A camera mast of about 1 kg stands on a robot's thin deck plate by way of this part. With the post's axis as datum, the post's lower end is 46 mm across, bored 28 mm, with three M4 threads on an 18.5 mm radius, the first on the x axis. The deck, 2.5 mm thick, has four 4.5 mm holes at x ±26, y 0 and 22, reached from below before the deck is fitted. One of the screws that then hold the deck down has its head, 7.6 mm across, at x -10, y -27. Knocks on rough ground load the mast with up to 50 N sideways, 200 mm up, and rain runs over the joint; forty a year are needed.

The knock gives 10 N m, and a thin deck needs it spread. The foot is a 10 mm plate of 6061-T6, 64 mm long and 51 mm wide at its main part, reaching past all four deck screws. At worst, tipping over the edge at y 28, the more loaded screws pull about 170 N each.

All screws come from below, so no head stands in the rain. The deck's screws enter M4 threads cut through the plate. These are open to the rain on top, so the screws are set in sealant, which keeps water from creeping down through the deck. The post's three screws pass up through it, countersunk 2.2 mm deep so that the foot lies flat on the deck. The first countersink comes to about 1 mm from a deck thread, the tightest place in the part.

An ear extends one corner to y 47. The outline is laser-cut and the holes are drilled in a jig. At this thickness nothing needs milling.

A straight edge at y -23 would clear the head of the hold-down screw by only 0.2 mm, and the play of foot and screw in their 4.5 mm holes can take up 0.5 mm, so the two could collide. The outline therefore has a notch of 5 mm radius about x -10, y -27, which gives the head 1.2 mm all round, and 0.7 mm with all the play taken up. The notch stays 0.8 mm outside the post's end and 1.5 mm from the nearest countersink.

The part in FreeCAD (millimetres):

```python
"""Mast foot."""

import math

import FreeCAD as App
import Part
from FreeCAD import Vector

Z = Vector(0, 0, 1)
CLEAR = {2: 2.4, 2.5: 2.9, 3: 3.4, 4: 4.5, 5: 5.5, 6: 6.6}  # ISO 273 medium
FOOT_T = 10
FOOT_SCREWS = [(x, y) for x in (-26, 26) for y in (0, 22)]
HOLD_DOWN_SCREW, NOTCH_R = (-10, -27), 5  # its head is 7.6 across


def polar(r, angle):
    return r * math.cos(math.radians(angle)), r * math.sin(math.radians(angle))


def ring_of(r, count, start=0):
    return [polar(r, start + k * 360 / count) for k in range(count)]


def level(points, z):
    return [Vector(x, y, z) for x, y in points]


def drill(shape, points, way, d, depth):
    return shape.cut([Part.makeCylinder(d / 2, depth, p, way) for p in points])


def funnel(shape, points, way, mouth, d):
    """A 90 degree countersink from mouth down to d."""
    return shape.cut([Part.makeCone(mouth / 2, d / 2, (mouth - d) / 2, p, way) for p in points])


def countersink(shape, points, way, m, depth):
    shape = drill(shape, points, way, CLEAR[m], depth)
    return funnel(shape, points, way, 2.24 * m, CLEAR[m])  # ISO 10642


def outline(points):
    """A polygon; a third number rounds that corner."""
    corners = [Vector(x, y, 0) for x, y, r in points]
    arcs = []
    for i, (x, y, r) in enumerate(points):
        p = corners[i]
        u = (corners[i - 1] - p).normalize()
        v = (corners[(i + 1) % len(corners)] - p).normalize()
        half = u.getAngle(v) / 2
        setback = r / math.tan(half)
        middle = p + (u + v).normalize() * (r / math.sin(half) - r)
        arcs.append((p + u * setback, middle, p + v * setback))
    edges = []
    for arc, following in zip(arcs, arcs[1:] + arcs[:1]):
        edges.append(Part.Arc(*arc).toShape())
        edges.append(Part.LineSegment(arc[2], following[0]).toShape())
    return Part.Face(Part.Wire(edges))


POST_FOOT_SCREWS = ring_of(18.5, 3)

foot = outline([(-32, -23, 3), (32, -23, 3), (32, 28, 3), (-12, 28, 3), (-12, 47, 2), (-36, 47, 2), (-36, 26, 1), (-32, 26, 1)]).extrude(Z * FOOT_T)
foot = drill(foot, level(FOOT_SCREWS, 0), Z, 4, FOOT_T)
foot = countersink(foot, level(POST_FOOT_SCREWS, 0), Z, 4, FOOT_T)
foot = drill(foot, level([HOLD_DOWN_SCREW], 0), Z, 2 * NOTCH_R, FOOT_T)  # a notch in the edge, room for the screw's head

result = foot.removeSplitter()
Part.show(result)
```
